The bath's loose lid is a flat plate, 196 × 167 mm, resting on the rim. It needs a locator on its underside that leads it into the bath's mouth when it is lowered up to 5 mm too far left, right or forward, and then keeps it from sliding.

Datum: centre of the lid's underside, x to the right, y to the rear.

- The mouth's side edges are at x = ±73 and its front edge at y = -60.5. The corners between them have a 31 mm radius.
- The mouth runs on to the rear past the lid. A fixed bridge 1 mm behind the lid stops it that way.
- Two M4 screws pass up through the lid at x = ±44, y = 0 into its handle.
- Stay within 20 mm below the lid, clear of the liquid.

It hangs in water or glycol vapour, with the bath anywhere from -20 to +120 °C. We need 1,500 a year.

The locator must catch a lid that is 5 mm off and then hold it closely, in hot vapour. I cut it from 0.91 mm 304 sheet and fold it four times.

- **Cross shape:** the arms are 48 mm wide, so their lips meet only the straight edges of the mouth. A full rectangle this close to the edges would foul the 31 mm corners.
- **Leaning lips:** each is folded past the upright and leans 30 degrees inward. At its widest the liner is 0.75 mm inside the mouth's edge, while the lip's tip, 13 mm down, is 7 mm inside. That slope covers the 5 mm error.
- **Rear lip:** it touches nothing. It makes the part symmetrical, so it can be fitted either way round.
- **Fixing:** two 4.5 mm holes let the handle's own screws clamp the liner, so it needs no others.

The faces and edges are brushed, and the part is passivated.

The model, in CadQuery:

```python
"""Lid liner."""

import math
import cadquery as cq

THIN = 0.91
CLEAR = {3: 3.4, 4: 4.5, 5: 5.5, 6: 6.6}  # clearance holes
MOUTH_W = 146
MOUTH_D = 302
LID_Y = -90.5
LINER_PLAY, LINER_ARM, LINER_LIP, LINER_LEAN = 0.75, 48, 12, 30
BOW_SPAN = 88
BOW_FEET = [(-BOW_SPAN / 2, 0), (BOW_SPAN / 2, 0)]
X, Y, Z = cq.Vector(1, 0, 0), cq.Vector(0, 1, 0), cq.Vector(0, 0, 1)


def leaning_flange(corner, inward, length, leg, t, lean):
    """A flange folded down and on past the upright."""

    def bend(r, turn, along=0):
        a = math.radians(turn)
        return (
            2 * t - r * math.sin(a) - along * math.cos(a),
            2 * t - r * math.cos(a) + along * math.sin(a),
        )

    turn = 90 + lean
    return (
        cq.Workplane(cq.Plane(corner, inward, inward.cross(-Z)))
        .moveTo(*bend(2 * t, 0))
        .threePointArc(bend(2 * t, turn / 2), bend(2 * t, turn))
        .lineTo(*bend(2 * t, turn, leg))
        .lineTo(*bend(t, turn, leg))
        .lineTo(*bend(t, turn))
        .threePointArc(bend(t, turn / 2), bend(t, 0))
        .close()
        .extrude(length / 2, both=True)
    )


x, y = MOUTH_W / 2 - LINER_PLAY, MOUTH_D / 2 + LID_Y - LINER_PLAY
liner = (
    cq.Workplane("XY")
    .rect(2 * x - 4 * THIN, LINER_ARM)
    .extrude(-THIN)
    .union(cq.Workplane("XY").rect(LINER_ARM, 2 * y - 4 * THIN).extrude(-THIN))
)
for way, reach in ((X, x), (-X, x), (Y, y), (-Y, y)):
    liner = liner.union(leaning_flange(way * reach, -way, LINER_ARM, LINER_LIP, THIN, LINER_LEAN))

liner = liner.cut(
    cq.Workplane("XY").pushPoints(BOW_FEET).circle(CLEAR[4] / 2).extrude(-2 * THIN)
)

result = liner
```
